Stopping the motor must work in a hurry: a gloved hand finds this button by touch and presses it with at most 25 N. It is the cap of the stop control on a wall-mounted motor starter. The start cap above it lies flush.

Depths are along the button's axis, from the cover's outer face.

- Bezel: stands 3.5 mm proud. Its mouth is 22.4 × 30.6 mm there and narrows by 0.5° a side down to a floor 15.5 mm deep.
- Return spring: 15 mm outside, 0.9 mm wire. It stands at 14.5 mm depth and must be 16 mm long at rest.
- Push rod, in polycarbonate: a 3.4 mm spigot from 3 mm depth to 1 mm in front of the face, above a shoulder 4.1 mm across.
- Rubber seal around the rod: 9.1 mm across, up to 10.5 mm depth.

The cap travels 5.5 mm, until the relay behind stops it. It must not touch the bezel's floor first. Ladders may strike it. We make 20,000 starters a year.

To be found by touch, the cap stands 11 mm off the cover. Fully pressed it is still 2 mm proud of the bezel, so a gloved finger never has to follow it into the mouth.

It is injection moulded in red, flame-retardant polycarbonate, which is tough against knocks and can be solvent-cemented to the rod. Walls of 1.5 mm and a 2 mm top, thinned slightly by the face's shallow recess, keep it hollow.

At its rim the cap measures 21.8 × 30 mm. Pressed home, it keeps about 0.15 mm to the mouth on each side. The skirt reaches 8.5 mm deep, so 12 mm of it lies in the bezel at rest and an off-centre press tilts it little. After 5.5 mm of travel it stops 1.5 mm above the floor.

The spring needs its seat 1.5 mm in front of the face, far below this tall top, so a tube reaches down to it. A central socket takes the rod and stays 2 mm clear of the seal when pressed.

The model, in OpenSCAD:

```openscad
// Stop button.

$fn = 96;

DRAFT = 0.5;
ROOT_R = 0.6;
BUTTON = [21.8, 30];
STOP_H = 11;
TRAVEL = 5.5;
STOP_RESERVE = 1.5;
CUP_FLOOR = -15.5;
SPIGOT_D = 3.4;
SOCKET_Z = -3;
SPRING_SEAT = 1.5;
BUTTON_SPRING_D = 15;
eps = 0.01;

// A drafted block that narrows from z0 up to z1. r rounds its corners, end_r the edges at z1.
// over extends it below z0 along the same draft.
module block(size, z0, z1, r, end_r, over = 0) {
    h = z1 - z0;
    steps = 16;
    arc_x = r - (h - end_r) * tan(DRAFT) - end_r / cos(DRAFT);
    hull()
        for (x = [-1, 1], y = [-1, 1])
            translate([x * (size[0] / 2 - r), y * (size[1] / 2 - r), z0])
                rotate_extrude()
                    polygon(concat(
                        [[0, -over], [r + over * tan(DRAFT), -over]],
                        [for (i = [0 : steps])
                            let (a = DRAFT + (90 - DRAFT) * i / steps)
                            [arc_x + end_r * cos(a), h - end_r + end_r * sin(a)]],
                        [[0, h]]
                    ));
}

// A drafted round boss of diameter d at z0 that narrows to z1, up or down.
// over extends it behind z0 along the same draft.
module boss(d, z0, z1, over = 0) {
    h = abs(z1 - z0);
    translate([0, 0, z0])
        mirror([0, 0, z1 < z0 ? 1 : 0])
            translate([0, 0, -over])
                cylinder(h = h + over,
                         d1 = d + 2 * over * tan(DRAFT),
                         d2 = d - 2 * h * tan(DRAFT));
}

function grown(size, by) = [size[0] + 2 * by, size[1] + 2 * by];

module button_cap(top, travel) {
    difference() {
        union() {
            difference() {
                block(BUTTON, CUP_FLOOR + travel, top, r = 1, end_r = 0.4);
                block(grown(BUTTON, -1.5), CUP_FLOOR + travel, top - 2,
                      r = 0.8, end_r = ROOT_R, over = eps);
            }
            if (top - 2 > SPRING_SEAT)
                difference() {
                    boss(BUTTON_SPRING_D + 0.6, top - 2, SPRING_SEAT, over = eps);
                    boss(BUTTON_SPRING_D - 2.2, SPRING_SEAT, top - 2 + 2 * eps, over = eps);
                }
            boss(SPIGOT_D + 3.2, top - 2, SOCKET_Z, over = eps);
        }
        boss(SPIGOT_D + 0.06, SOCKET_Z, top - 2, over = eps);
        translate([0, 0, top - 0.3])
            linear_extrude(0.3 + eps)
                square(grown(BUTTON, -2), center = true);
    }
}

difference() {
    button_cap(STOP_H, TRAVEL + STOP_RESERVE);  // the relay's key bottoms first
    translate([0, 0, STOP_H - 0.6])  // tactile ring
        linear_extrude(0.6 + eps)
            difference() {
                circle(7);
                circle(5.8);
            }
}
```
